Removable ballast for a glazing robot: seven equal pieces hang on each side, on two 25 mm cross rods, and fill a 140 mm stack clamped by 38 mm washers. All fourteen must reach 380 kg and go on by hand. From the front rod the rear one lies 466 mm back and 40 mm up, and their welded spacing may be 4 mm out. The steered wheels turn about an upright axis 324 mm back. They stay within a circle of 305 mm radius at their axle, 360 mm below the front rod, and of 203 mm at their top, 132 mm below it. On the same axis a steering stop plate turns under the innermost pieces, its top 100 mm below the front rod. The tiller swings 182 mm above it, and the deck lies 284 mm below. On the right a control box ends 63 mm ahead of the rod at a height of 131 mm, and 122 mm ahead at its lower edge, at -104 mm. On the left a charger ends 104 mm ahead at 131 mm, and 126 mm ahead at its lower edge, at 43 mm. Outdoors; 1,400 a year.

Seven pieces in 140 mm make each 20 mm thick. To reach 27 kg the outline must then use the space well, so it is an L: a long body above the wheels, and a leg that drops in front of their circle to 16 mm above the deck. Its area of about 177,000 mm² × 20 mm gives 27.8 kg, or 389 kg for all.

Cast iron would need a pattern and more room for the same mass. Laser-cut S235 plate needs only a program.

The front hole is 26 mm. The rear one is a slot, 34 x 26 mm, along the line between the rods, which takes the 4 mm either way. At the nominal spacing the washer covers it.

A hand slot of 150 x 28 mm lies near the top edge, with its front end above the centre of gravity. At 27.8 kg a piece is over the 25 kg commonly taken as the limit for one person's lift, so two people must hang it: one at the leg, with fingers clear of the deck, and one at the rear end, who then bear about 17 and 11 kg. The slot is for sliding the piece along the rods; whoever lifts there has most of its weight in one hand. The edges of the outline and the hand slot are broken by 0.3 mm for the hands, and the plate is painted.

The part in OpenSCAD (millimetres):

```openscad
// Weight. X runs to the rear and Y up, from the floor below the front axle; the front rod is at (993, 588).

$fn = 180;

EDGE_BREAK = 0.3;
WEIGHT_RODS = [[993, 588], [1459, 628]];
WEIGHT_T = 20;
eps = 0.01;

corners = [
    [938, 719, 14], [1579, 719, 18], [1579, 496, 14],
    [1070, 491, 130], [1016, 320, 14], [846, 322, 12]
];

function unit(v) = v / norm(v);
function xy(c) = [c[0], c[1]];

// Points of the outline through clockwise corners (x, y, radius), moved inward by inset.
function outline(corners, inset = 0) = [
    for (k = [0 : len(corners) - 1])
        let (
            n = len(corners),
            here = xy(corners[k]),
            radius = corners[k][2],
            back = unit(xy(corners[(k + n - 1) % n]) - here),
            on = unit(xy(corners[(k + 1) % n]) - here),
            half = acos(back * on) / 2,
            inward = unit(back + on),
            centre = here + inward * radius / sin(half),
            turn = sign(cross(-back, on)),  // -1 at outer corners, 1 at inner ones
            sweep = 180 - 2 * half,
            middle = atan2(-inward[1], -inward[0]),
            steps = ceil($fn * sweep / 360)
        )
        for (i = [0 : steps])
            let (a = middle + turn * sweep * (i / steps - 0.5))
            centre + (radius + turn * inset) * [cos(a), sin(a)]
];

// A plate with its outer edges chamfered.
module plate(corners, thickness, edge) {
    full = outline(corners);
    small = outline(corners, edge);
    n = len(full);
    polyhedron(
        points = concat(
            [for (p = small) [p[0], p[1], 0]],
            [for (p = full) [p[0], p[1], edge]],
            [for (p = full) [p[0], p[1], thickness - edge]],
            [for (p = small) [p[0], p[1], thickness]]
        ),
        faces = concat(
            [[for (i = [n - 1 : -1 : 0]) i]],
            [[for (i = [0 : n - 1]) 3 * n + i]],
            [for (k = [0 : 2], i = [0 : n - 1])
                let (j = (i + 1) % n)
                [k * n + i, k * n + j, (k + 1) * n + j, (k + 1) * n + i]]
        ),
        convexity = 6
    );
}

// Cutter for a slot along X, centred, with both its rims chamfered.
module slot(length, d) {
    x = (length - d) / 2;
    flare = EDGE_BREAK + eps;

    hull()
        for (s = [-1, 1])
            translate([s * x, 0, -1])
                cylinder(h = WEIGHT_T + 2, d = d);
    hull()
        for (s = [-1, 1])
            translate([s * x, 0, -eps])
                cylinder(h = flare, r1 = d / 2 + flare, r2 = d / 2);
    hull()
        for (s = [-1, 1])
            translate([s * x, 0, WEIGHT_T - EDGE_BREAK])
                cylinder(h = flare, r1 = d / 2, r2 = d / 2 + flare);
}

module weight() {
    rods = WEIGHT_RODS[0] - WEIGHT_RODS[1];

    difference() {
        plate(corners, WEIGHT_T, EDGE_BREAK);  // brushed

        translate([(1182 + 1332) / 2, (672 + 700) / 2, 0])
            slot(1332 - 1182, 700 - 672);

        translate([WEIGHT_RODS[0][0], WEIGHT_RODS[0][1], -1])
            cylinder(h = WEIGHT_T + 2, d = 26);

        // The rods' pitch crosses a weld, so the rear hole is a slot that takes 4 either way
        translate([WEIGHT_RODS[1][0], WEIGHT_RODS[1][1], 0])
            rotate([0, 0, atan2(rods[1], rods[0])])
                slot(34, 26);
    }
}

weight();
```
